The motor's leads arrive at the drill head in a flexible conduit and end at a terminal strip. We need the cover over that joint.

It closes a raised frame of 57 x 68 mm on the motor housing. From the frame's centre and rim, with y up and z outward: four 4.2 mm screws with 8 mm heads enter at x ±22.5, y ±28. The terminal strip, 46 mm long and 16 mm wide, is centred at y 15 and reaches z 11. The conduit's gland has an M12 x 1.5 thread, 8 mm long, and points up. Its seat is at y 43, x 0, z 10.25.

Mains cores of 3 mm run loose inside, so at least 1 mm of insulation must part them from the screws. The head moves, and the conduit tugs at the gland on every stroke. The box gets knocked on site. 3,000 a year.

The cover is touched, knocked and close to mains, so it is moulded in flame-retardant PA6-GF30 with 2.5 mm walls, thinner only round the screw heads, and 1° of draft. At 57 x 68 mm it matches the frame's outline, and 20.5 mm of depth leaves 7 mm over the terminals.

The screws run in corner pillars, and their heads lie in wells 4.5 mm deep, below the outer face, where a knock can't reach them. Outside the wells, though, the corner wall is only about 1.2 mm thick, and the 2 mm rounding of the outer edge thins its lip to nothing, so a knock can chip it. Before the mould is made, that rounding must come down to 0.5 mm. The wall is about 1 mm thick at the outer face, so the lip then keeps a flat top just over 0.5 mm wide. A sunk head comes close to the cores inside. A collar round each well therefore leaves 1.6 mm of plastic between them, above the 1 mm asked.

The gland screws into a round boss on top, 17.5 mm across at its root. The moulded hole is tapered, and is opened and tapped M12 afterwards. The boss keeps about 2.5 mm of wall round the thread, to stand the conduit's tugging.

The part in CadQuery (millimetres):

```python
"""Cable box."""

from math import radians, tan
import cadquery as cq

DRAFT = 1
CORE_DRAFT = 1.5
WALL = 2.5
CBOX_W = 57
CBOX_H = 68
CBOX_DEPTH = 20.5
CBOX_SEAT = 16
CBOX_BOSS = 43
CBOX_SCREWS = [(x, z) for x in (-22.5, 22.5) for z in (-28, 28)]
CBOX_COLLAR = 11.8  # inside the cable box, round each screw's head


def cone(d, z0, z1, angle=CORE_DRAFT):
    """A pin or boss that is d across at z0 and narrows toward z1."""
    height = abs(z1 - z0)
    way = cq.Vector(0, 0, 1 if z1 > z0 else -1)
    return cq.Solid.makeCone(d / 2, d / 2 - height * tan(radians(angle)), height, cq.Vector(0, 0, z0), way)


def at_screws(solid):
    return cq.Workplane("XY").pushPoints(CBOX_SCREWS).eachpoint(lambda loc: solid.moved(loc))


def raised(w, h, r, height, angle=CORE_DRAFT, edge=0):
    """A drafted pad or pocket with round corners; edge rounds its top."""
    outline = cq.Sketch().rect(w, h).vertices().fillet(r)
    pad = cq.Workplane("XY").placeSketch(outline).extrude(height, taper=angle)
    return pad.faces(">Z").edges().fillet(edge) if edge else pad


def cable_box_screw_holes():
    return at_screws(cone(4.9, 0, CBOX_SEAT, 0.6))


def cable_box_moulding():
    gland = (
        cq.Workplane("ZX", origin=(0, CBOX_H / 2 - 2, CBOX_DEPTH / 2))
        .circle(17.5 / 2)
        .extrude(CBOX_BOSS - (CBOX_H / 2 - 2), taper=CORE_DRAFT)
    )
    cavity = raised(
        CBOX_W - 2 * WALL, CBOX_H - 2 * WALL, 4, CBOX_DEPTH - WALL, DRAFT, 1
    ).cut(at_screws(cone(CBOX_COLLAR, CBOX_DEPTH, CBOX_SEAT - WALL, DRAFT)))
    return (
        raised(CBOX_W, CBOX_H, 6.7, CBOX_DEPTH, DRAFT, 2)
        .union(gland)
        .cut(cavity)
        .union(at_screws(cone(10, CBOX_DEPTH - 1, 0, DRAFT)))
        .cut(at_screws(cone(8.6, CBOX_DEPTH, CBOX_SEAT)))
        .cut(cable_box_screw_holes())
    )


gland_hole = cq.Workplane("XZ", origin=(0, CBOX_BOSS, CBOX_DEPTH / 2)).circle(6).extrude(14)

result = cable_box_moulding().cut(gland_hole)
```
